- Top and front of the hood over a torch lifter; two side sheets, welded to its edges, close it. Keeps sparks and dust off screw and motor.
- Datum: rail seats for height z, the bridge's front face for depth y (to the rear), the carriage's middle for x.
- Side sheets stand with inner faces at x = ±58; the carriage ends at y = 200.
- Inside: the motor reaches z = 415, the brackets y = -159. A sliding shroud's top edge drops to z = -122.
- The top rests on a flange with M6 threads at x = 0, y = 160 and 183. A hose arch uses the same screws.
- A 0.7 kg gas valve, 60 mm wide, sits on the front at z = 375, with two M4 screws at x = ±20, z = 325. Cables pass on each side of it, through 12 mm grommets.
- 60 a year.

One sheet with a single bend makes both top and front, so there is no joint between them to let sparks in. DC01 folds cleanly and takes paint. At 2 mm it is stiff enough for the valve, and a laser cuts all the holes beforehand.

The strip is 116 mm wide, to fit between the side sheets. Its top lies at z = 445, which leaves 28 mm over the motor. The front stands at y = -170, with 9 mm inside to the brackets. It reaches down to z = -145, so it still overlaps the shroud by 23 mm when the torch is lowest.

M4 threads would strip in 2 mm sheet, so the valve's two holes are 5.4 mm and take pressed-in nuts. The grommet holes sit at x = ±44: 8 mm from the valve and 8 mm from the sheet's edge. Two 6.6 mm holes pass the top screws.

CAD program (CadQuery, mm):

```python
"""Oxy hood."""

import cadquery as cq

CLEAR = {3: 3.4, 4: 4.5, 5: 5.5, 6: 6.6, 8: 9, 10: 11, 12: 13.5, 16: 17.5, 22: 22.5}
NUT_SEAT = {4: 5.4, 8: 10.5, 10: 12.5}  # the holes that take pressed-in or weld nuts, by thread size
OXY_W = 120
HOOD_T = 2
SADDLE_Y = (-20, 200)
HOOD_Y = (-170, SADDLE_Y[1])
HOOD_Z = (-145, 445)
HOOD_TOP_SCREWS = [(0, 160), (0, 183)]
VALVE, VALVE_Z, VALVE_WAY_X, VALVE_WAY_D = (60, 45, 80), 375, -44, 12
LEAD_WAY_X = 44


def lug_screws(at, size):
    """The two screws in the lugs below a unit."""
    x, z = size[0] / 2 - 10, at[1] - size[2] / 2 - 10
    return [(at[0] - x, z), (at[0] + x, z)]


def hood_band(wide):
    inner_y, inner_z = HOOD_Y[0] + HOOD_T, HOOD_Z[1] - HOOD_T
    return (
        cq.Workplane("YZ")
        .polyline([
            (HOOD_Y[1], HOOD_Z[1]),
            (HOOD_Y[0], HOOD_Z[1]),
            (HOOD_Y[0], HOOD_Z[0]),
            (inner_y, HOOD_Z[0]),
            (inner_y, inner_z),
            (HOOD_Y[1], inner_z),
        ])
        .close()
        .extrude(wide / 2 - HOOD_T, both=True)
        .edges(cq.selectors.NearestToPointSelector((0, HOOD_Y[0], HOOD_Z[1])))
        .fillet(2 * HOOD_T)
        .edges(cq.selectors.NearestToPointSelector((0, inner_y, inner_z)))
        .fillet(HOOD_T)
        .copyWorkplane(cq.Workplane("XY", origin=(0, 0, HOOD_Z[1])))
        .pushPoints(HOOD_TOP_SCREWS)
        .circle(CLEAR[6] / 2)
        .cutBlind(-HOOD_T)
    )


def make_oxy_hood():
    front = cq.Workplane("XZ", origin=(0, HOOD_Y[0], 0))
    return (
        hood_band(OXY_W)
        .copyWorkplane(front)
        .pushPoints(lug_screws((0, VALVE_Z), VALVE))
        .circle(NUT_SEAT[4] / 2)
        .cutBlind(-HOOD_T)
        .copyWorkplane(front)
        .pushPoints([(VALVE_WAY_X, VALVE_Z), (LEAD_WAY_X, VALVE_Z)])
        .circle(VALVE_WAY_D / 2)
        .cutBlind(-HOOD_T)
    )


result = make_oxy_hood()
```
